Inside an earthed steel box, the neutral of a 240 V, 30 A circuit needs an insulated terminal. This piece carries it off the back wall. One per unit, 3,000 a year.

Datum: the wire lug's and lead's common middle, on the wall's face; x across, z up.

- Wall: M5 threads at x ±13, z −26.
- Copper link: 13 mm wide, 2 mm thick, lying across, with M4 contact points at x ±11.25. Nuts 7.9 mm across stand 2 mm out behind them.
- A link stud, M4, at x 0 reaches 8 mm behind the link.
- Lug: 13 mm wide, on the left contact point, reaching down to z −19. Tightening its wire screw tries to turn it.
- Keep live metal at least 5.5 mm from the wall.
- The nuts must press on copper only.
- The stud's nut is fitted from behind, before mounting.

The link needs height, access from behind and a stop against turning. A hollow tower gives all three in one BMC compression moulding, with 1° of draft; a core forms the room for the nuts.

The tower's top is 16 mm above the wall. The stud reaches 8 mm below it, which leaves 8 mm of air to the steel against the 5.5 mm asked.

The room inside is 37 × 13 mm and open at the wall, so the stud's nut can be fitted before mounting. Its roof is 4 mm thick. Two 10 mm holes pass the link's nuts, so the current joints clamp only metal. The 4.5 mm middle hole takes the stud.

Two ribs, rising 6 mm above the roof, hold the lug's sides. A lower rib along the upper edge keeps the link straight.

A 4 mm foot extends downward with 5.5 mm holes for the wall screws, beyond the lug's end.

CAD program (OpenSCAD, mm):

```openscad
// Neutral base. The origin is the brief's datum; y here is the brief's z, and z points out from the wall.

$fn = 96;

// A right point, completed by its mirror image.
function both(point) = [[-point[0], point[1]], point];

PLATE = 2;
FLOOR = 4;
DRAFT = 1;
M4_HOLE = 4.5;
M5_HOLE = 5.5;
LINK_W = 13;
LUG_Z = 79;
LOW_CLIP = 101.5;
RIB = 2.5;
RIB_H = 6;
POCKET = 10;
LINK_L = LOW_CLIP - LUG_Z;
LUG_L = 12;
LUG_SCREW = 13;
NEUTRAL_H = 16;
NEUTRAL_ROOM = [37, 13];
NEUTRAL_EARS = both([13, -26]);
eps = 0.01;

// Block with sharp corners, narrowing upward by the draft.
module drafted(size, h) {
    inset = 2 * h * tan(DRAFT);
    linear_extrude(h, scale = [1 - inset / size[0], 1 - inset / size[1]])
        square(size, center = true);
}

// Block with rounded corners, narrowing upward by the draft.
module drafted_rounded(size, r, h) {
    hull()
        for (x = [-1, 1], y = [-1, 1])
            translate([x * (size[0] / 2 - r), y * (size[1] / 2 - r), 0])
                cylinder(h = h, r1 = r, r2 = r - h * tan(DRAFT));
}

// Moulded holes, opening upward from z.
module cored(d, z, depth, points) {
    for (p = points)
        translate([p[0], p[1], z - eps])
            cylinder(h = depth + 2 * eps,
                     r1 = d / 2 - eps * tan(DRAFT),
                     r2 = d / 2 + (depth + eps) * tan(DRAFT));
}

difference() {
    union() {
        translate([0, NEUTRAL_EARS[0][1] / 2 - 2, 0])
            drafted_rounded([NEUTRAL_ROOM[0] + 10, 38], 4, FLOOR);
        drafted_rounded([NEUTRAL_ROOM[0] + 6, NEUTRAL_ROOM[1] + 6], 3, NEUTRAL_H);

        // ribs keep the lug and the link from turning
        for (side = [-1, 1])
            translate([-LINK_L / 2 + side * (LINK_W + FLOOR) / 2, -LUG_SCREW, FLOOR])
                drafted([FLOOR, LUG_L], NEUTRAL_H + RIB_H - FLOOR);

        translate([0, (LINK_W + RIB) / 2 + 0.1, NEUTRAL_H])
            drafted([NEUTRAL_ROOM[0], RIB], PLATE);
    }

    translate([0, 0, -eps])
        drafted_rounded(NEUTRAL_ROOM, 2, NEUTRAL_H - FLOOR + eps);
    cored(M5_HOLE, 0, FLOOR, NEUTRAL_EARS);
    cored(M4_HOLE, NEUTRAL_H - FLOOR, FLOOR, [[0, 0]]);
    cored(POCKET, NEUTRAL_H - FLOOR, FLOOR, both([LINK_L / 2, 0]));
}
```
